Inside a gripper, one piston's axial stroke of 14.44 mm must become the radial travel of three jaws at 90, 210 and 330°, and this part makes the link. Heights being counted from the body's underside with the piston down, each jaw has a greased sloping T-slot whose outer face leans 42° from upright and meets the axis at height 67, with a head space 17.1 mm wide and 5 mm deep behind 5.5 mm lips that stand 6.6 mm apart and bear from height 39 to 52.4; the part is lowered through body slots 16.3 mm wide, runs in a sealed 24 mm bore, must stay above pocket floors at 31.5, and ends below a plate at 60 when raised. The piston offers a 24 mm seat at height 6, an M8 screw from below and a 12 x 1.5 mm O-ring in a 16.2 mm recess with its floor at 4.85; it pulls with 5,309 N and pushes with 5,671 N, and yearly need is 1,000.

Sliding wedge faces and a running seal both need a hard ground surface, so this is 16MnCr5: turned with its stem, milled to three arms, case hardened and ground.

The heads are 15.5 mm wide, which lets them pass the 16.3 mm slots. They are 4.94 mm thick for 0.06 mm of play behind the lips. Each stands on a 5 mm web with 0.8 mm root radii. One arm takes 5,309 / 3 = 1,770 N of axial pull, about 2,380 N square to the slope with friction of 0.1. Over 8 mm of engaged length the web's mean tension is 2,380 / (5 x 8) = 60 MPa.

The arms' undersides lie at height 32, clear of the pocket floors by 0.5 mm. Their tops at 45.3 rise to 59.74, just below the plate.

The stem is 23.93 mm, with a slim lead-in for the seal. A 12.2 mm collar at its end forms the O-ring's inner wall and surrounds the M8 thread.

The part in build123d (millimetres):

```python
"""Wedge hook."""

from math import cos, radians, sin, tan
from build123d import *

JAW_ANGLES = (90, 210, 330)
EDGE = 0.3  # broken edges
LEAD = 0.5  # lead-in chamfers
ROOT = 0.8  # radius in the loaded corners of hardened pieces
POINT = 140  # drill point angle
CORE = {3: 2.5, 4: 3.3, 5: 4.2, 6: 5.0, 8: 6.8}
BODY_D, BODY_H = 125, 60
SLOT_W = 30
SLOT_H = 13
STEM_D, STEM_PLAY = 24, 0.07
STEM_RING = 12
RING_GRIP = 0.2  # the O-ring sits so much tight on the collar's diameter, and stays put either way up
GREASE_BALL_D, GREASE_DEPTH = 6, 0.5  # grease pockets in the sliding faces
WEDGE_ANGLE = 42  # from upright; it doesn't lock itself, so the air holds the grip
APEX_Z = 67  # where the three pushing faces would meet
HOOK_T, HOOK_PLAY, LIP_T, LIP_ROOM = 5, 0.06, 5.5, 0.5
HOOK_W, WEB_W = 15.5, 5  # the heads pass through the body's slots and pull on the jaw's lips
HEAD_GREASE_Z = 41.5  # a grease pocket in each pushing face
WEDGE_D, WEDGE_TOP_Z, ARM_Z, SHOULDER_Z, STEM_Z, ARM_FILLET = 55, 45.3, 32, 31.5, 6, 7
ARM_ROOT = ARM_Z - SHOULDER_Z  # radius between the stem and the arms
STEM_LEAD = (0.7, 1.2)  # 30 degrees; ends smaller than the seal's bore
STEM_TAP = (8, 21, 24)
COLLAR_D, COLLAR_Z, COLLAR_EDGE = STEM_RING + RING_GRIP, 4.95, 0.15  # inner wall of the gland for the O-ring between stem and piston
BODY_R, STEM_R = BODY_D / 2, (STEM_D - STEM_PLAY) / 2
GREASE_RISE = GREASE_BALL_D / 2 - GREASE_DEPTH
HEAD_GREASE_X = (APEX_Z - HEAD_GREASE_Z) / cos(radians(WEDGE_ANGLE))
BOTTOM, HANGING = (Align.CENTER, Align.CENTER, Align.MIN), (Align.CENTER, Align.MAX)


def polar(r, angle, z=0):
    return (r * cos(radians(angle)), r * sin(radians(angle)), z)


def from_below(r, angles, z=0):
    return [Location(polar(r, a, z), (180, 0, 0)) for a in angles]


def slope_plane(angle):
    """The wedge's pushing face; its x runs down the slope, and its z points into the jaw."""
    c, s = cos(radians(WEDGE_ANGLE)), sin(radians(WEDGE_ANGLE))
    return Plane((0, 0, APEX_Z), x_dir=polar(s, angle, -c), z_dir=polar(c, angle, s))


def across_slope(angle):
    """Square to the slope at the apex; its z runs down the slope, and its y points into the jaw."""
    slope = slope_plane(angle)
    return Plane(slope.origin, x_dir=slope.y_dir, z_dir=slope.x_dir)


def tip(d):
    """Height of a drill's point."""
    return d / 2 / tan(radians(POINT / 2))


def turned(profile):
    """A solid of revolution about Z from (radius, height) corners."""
    with BuildPart() as solid:
        with BuildSketch(Plane.XZ) as section:
            with BuildLine():
                Polyline(*profile, close=True)
            make_face()
        revolve(section.sketch, axis=Axis.Z)
    return solid.part


def stepped(d, depth, core, core_depth):
    """A blind hole that is opened to d over part of its depth, with a chamfered mouth."""
    return turned([(0, 0), (d / 2 + EDGE, 0), (d / 2, -EDGE), (d / 2, -depth), (core / 2, -depth), (core / 2, -core_depth), (0, -core_depth - tip(core))])


def tapped(m, depth, core_depth):
    return stepped(m, depth, CORE[m], core_depth)


def stem_end():
    """From the collar's face out to the stem's lead-in."""
    r = COLLAR_D / 2
    return [(r - COLLAR_EDGE, COLLAR_Z), (r, COLLAR_Z + COLLAR_EDGE), (r, STEM_Z), (STEM_R - STEM_LEAD[0], STEM_Z)]


with BuildPart() as wedge:
    # collar, stem and flange
    add(turned([(0, COLLAR_Z), *stem_end(), (STEM_R, STEM_Z + STEM_LEAD[1]), (STEM_R, ARM_Z), (WEDGE_D / 2 - LEAD, ARM_Z),
                (WEDGE_D / 2, ARM_Z + LEAD), (WEDGE_D / 2, WEDGE_TOP_Z), (0, WEDGE_TOP_Z)]))
    fillet(wedge.edges().filter_by(GeomType.CIRCLE).filter_by_position(Axis.Z, ARM_Z - EDGE, ARM_Z + EDGE).sort_by(SortBy.RADIUS)[0], ARM_ROOT)
    # three arms are left of the flange
    with BuildSketch(mode=Mode.PRIVATE) as arms:
        with PolarLocations(WEDGE_D / 2, 3, JAW_ANGLES[0]):
            Rectangle(WEDGE_D, HOOK_W)
        fillet(arms.vertices().sort_by_distance((0, 0, 0))[:3], ARM_FILLET)
    with BuildSketch(Plane.XY.offset(SHOULDER_Z)):
        Circle(WEDGE_D * 0.75)
        add(arms.sketch, mode=Mode.SUBTRACT)
    extrude(amount=BODY_H, mode=Mode.SUBTRACT)
    # each arm's sloping head with its grease pocket, and a groove on both sides for the jaw's lips
    with Locations(*[slope_plane(a) for a in JAW_ANGLES]):
        Box(BODY_D, SLOT_W, SLOT_H, align=BOTTOM, mode=Mode.SUBTRACT)
        with Locations((HEAD_GREASE_X, 0, GREASE_RISE)):
            Sphere(GREASE_BALL_D / 2, mode=Mode.SUBTRACT)
    for angle in JAW_ANGLES:
        with BuildSketch(across_slope(angle)):
            with Locations(*[(side * (WEB_W + HOOK_W) / 2, HOOK_PLAY - HOOK_T) for side in (1, -1)]):
                RectangleRounded(HOOK_W, LIP_T + LIP_ROOM + HOOK_PLAY, ROOT, align=HANGING)
        extrude(amount=BODY_R, mode=Mode.SUBTRACT)
    with Locations(*from_below(0, [0], COLLAR_Z)):
        add(tapped(*STEM_TAP), mode=Mode.SUBTRACT)

result = wedge.part
```
